When one pole of a 400 V three-pole breaker trips, its falling rocker must knock out the latch of the pole beside it. This part carries the motion through the wall.

Distances run from the inner face of the part's own pole wall; radii from the common pivot axis.
- It turns on a boss of 4.4 mm diameter, 2.6 mm high. The rocker starts at 2.7 mm.
- In each pole a rocker block and a latch tail stand 3.4 mm apart at 9.3 mm radius. They lie 2.9 to 11.7 mm inward in its own pole, and 6.3 to 15.1 mm outward in the next.
- About 1 mm of lost motion is needed, so that poles moving slightly apart do not trip.
- Two 1.3 mm walls have a slot 3 mm wide at 9.3 mm radius, its centreline 24° long. The slot stays covered while the rocker turns 21°.
- A rib limits the radius to 11.5 mm.
- Load: 9 N of spring at 6.5 mm from the axis.
- The neighbouring pole is stacked on blind.
- 600,000 a year.

The brief asks for an insulating lever that works on both sides of a wall. I mould it in one piece from PBT-GF30 V0: a flat plate with one finger on each face.

- **Plate:** 2.4 mm thick, which leaves 0.15 mm to the wall and to the rocker. Its 74° sector reaches 11.3 mm radius, 0.5 mm beyond the slot's outer edge. When the rocker has fallen, the finger stands at one end of the slot and the rounded far end lies 24 + 9.3 = 33.3° away, or 35.1° with the finger's 0.3 mm play. The plate reaches 37°, which covers that end with 1.9° or 0.3 mm to spare; a 66° sector would leave up to 0.35 mm open.
- **Bore:** 4.55 mm, free on the 4.4 mm boss.
- **Fingers:** 2.4 mm in diameter, which leaves 1 mm of lost motion in the 3.4 mm space. One is 3.15 mm long. The other runs 9.45 mm through both walls and overlaps the neighbour's latch tail by 3 mm.
- **Strength:** the spring gives 9 × 6.5 / 9.3 = 6.3 N at the finger. With an 8 mm lever that is 50 N mm, or about 37 MPa at the root, which the glass-filled plastic carries.
- **Tip:** a 0.5 mm chamfer leads the long finger into the neighbour's slot. Draft of 0.6° lets both fingers leave the mould.

The model, in CadQuery:

```python
"""Trip coupler.

Z runs along the pivot axis, inward into the part's own pole, and is 0 at the middle of that pole.
The inner face of the pole's wall, from which the brief counts, lies at Z = -7.7.
"""

import math
import cadquery as cq

MODULE = 18
WALL = 1.3
DRAFT = 0.6
SIDE = MODULE / 2
FLOOR = SIDE - WALL
BOSS_D = 4.4
ROCKER_LOW = -5
ROCKER_TOP = -2
LATCH_LOW = 1
RUNNING = 0.15
COUPLER_R = 9.3
COUPLER_D = 2.4


def polar(r, angle):
    return r * math.cos(math.radians(angle)), r * math.sin(math.radians(angle))


def sector(inner, outer, start, end):
    middle = (start + end) / 2
    return (
        cq.Workplane("XY", origin=(0, 0, low))
        .moveTo(*polar(inner, start))
        .lineTo(*polar(outer, start))
        .threePointArc(polar(outer, middle), polar(outer, end))
        .lineTo(*polar(inner, end))
        .threePointArc(polar(inner, middle), polar(inner, start))
        .close()
        .extrude(top - low)
    )


# Turns freely on the boss of its own pole's wall and covers the slot there, whose far end lies up to 35.1 degrees
# from the finger. In each of two poles a finger stands between rocker and latch:
# a release moves only its own latch, and the rocker that falls knocks out the neighbour's
low, top, tip = RUNNING - FLOOR, ROCKER_LOW - RUNNING, LATCH_LOW - MODULE

plate = (
    cq.Workplane("XY", origin=(0, 0, low))
    .circle(7.4 / 2)
    .circle((BOSS_D + RUNNING) / 2)
    .extrude(top - low)
    .union(sector(3, COUPLER_R + 2, -37, 37))
)

# Moulded walls over 3 mm get draft
lean = math.radians(DRAFT)
finger_r = COUPLER_D / 2
top_r = finger_r - (ROCKER_TOP - top) * math.tan(lean)
tip_r = finger_r - (low - tip) * math.tan(lean)
chamfer = 0.5

fingers = (
    cq.Workplane("XZ", origin=(COUPLER_R, 0, 0))
    .polyline(
        [
            (0, tip),
            (tip_r - chamfer, tip),
            (tip_r + chamfer * math.sin(lean), tip + chamfer * math.cos(lean)),
            (finger_r, low),
            (finger_r, top),
            (top_r, ROCKER_TOP),
            (0, ROCKER_TOP),
        ]
    )
    .close()
    .revolve(360, (0, 0), (0, 1))
)

result = plate.union(fingers)
```
